A tube loader stands on its own feet beside a laser cutter, and two struts keep it at the right distance from the machine's axis; 80 are needed a year. From the machine's centre plane (y) and the floor (z), a strut joins the face of the bed's beam at y = -480 to a 60 mm square pad on the loader, whose top is at z = 232 and which has an M10 thread at y = -925, and a trim strip covers the beam from z = 275 to 495. The loader pushes and pulls with up to 2.8 kN as its arms start and stop, and it must come away for transport.

The force runs along the strut, so almost any section is strong enough: even if one strut takes all 2.8 kN, a 60 x 40 mm bar sees 1.2 MPa. I choose the bar to fit its neighbours. It is as wide as the pad, and with 40 mm of height it ends at z = 272, 3 mm under the trim strip. That is too little for a 5 mm fillet weld along the top, which would hold the strip off the beam. So the bar's top edge at the beam is bevelled by 6 x 6 mm, and the weld fills the bevel and is kept flush with the bar's top.

It is sawn from S235, 475 mm long, bevelled, welded to the bed's beam and painted. It overlaps the pad by 30 mm beyond the screw. One 11 mm hole takes an M10 screw from above, so the loader is freed with two screws.

The bar is stiff in bending too. If the loader stands 1 mm high or low, tightening the screw bends it by that much and costs about 64 MPa, so the loader's feet are levelled first.

The part in build123d (millimetres):

```python
"""Loader strut. Keeps the loader at its distance from the tube axis.
Y is measured from the machine's centre plane; z = 0 is the top of the loader's pad, 232 above the floor."""

from build123d import *

CLEAR = {3: 3.4, 4: 4.5, 5: 5.5, 6: 6.6, 8: 9, 10: 11, 12: 13.5, 14: 15.5, 16: 17.5}  # ISO 273 medium
BED_Y = 480
BASE_Y = (-3225, -925)
ORIGIN = [(0, 0)]


def both(width, middle=0):
    return middle - width / 2, middle + width / 2


def mid(limits):
    return (limits[0] + limits[1]) / 2


def span(limits):
    return limits[1] - limits[0]


def rect(us, vs, radius=0, at=ORIGIN):
    with BuildSketch() as sketch:
        with Locations([(mid(us) + u, mid(vs) + v) for u, v in at]):
            if radius:
                RectangleRounded(abs(span(us)), abs(span(vs)), radius)
            else:
                Rectangle(abs(span(us)), abs(span(vs)))
    return sketch.sketch


def disc(d, at=ORIGIN, bore=0):
    with BuildSketch() as sketch:
        with Locations(list(at)):
            Circle(d / 2)
            if bore:
                Circle(bore / 2, mode=Mode.SUBTRACT)
    return sketch.sketch


def pad(sketch, axis, limits, mode=Mode.ADD):
    """Extrudes a sketch along an axis between two limits."""
    low, high = sorted(limits)
    plane = {"X": Plane.YZ.offset(low), "Y": Plane.XZ.offset(-high), "Z": Plane.XY.offset(low)}[axis]
    extrude(plane * sketch, amount=high - low, dir=plane.z_dir, mode=mode)


def cut(sketch, axis, limits):
    pad(sketch, axis, limits, Mode.SUBTRACT)


def block(xs, ys, zs, mode=Mode.ADD):
    pad(rect(xs, ys), "Z", zs, mode)


def holes(d, axis, limits, at=ORIGIN):
    cut(disc(d, at), axis, limits)


with BuildPart() as piece:
    block(both(60), (BASE_Y[1] - 30, -BED_Y), (0, 40))
    holes(CLEAR[10], "Z", (0, 40), [(0, BASE_Y[1])])
    chamfer(piece.edges().filter_by(Axis.X).sort_by_distance((0, -BED_Y, 40))[0], 6)  # for a weld flush with the top, under the trim strip

result = piece.part
```
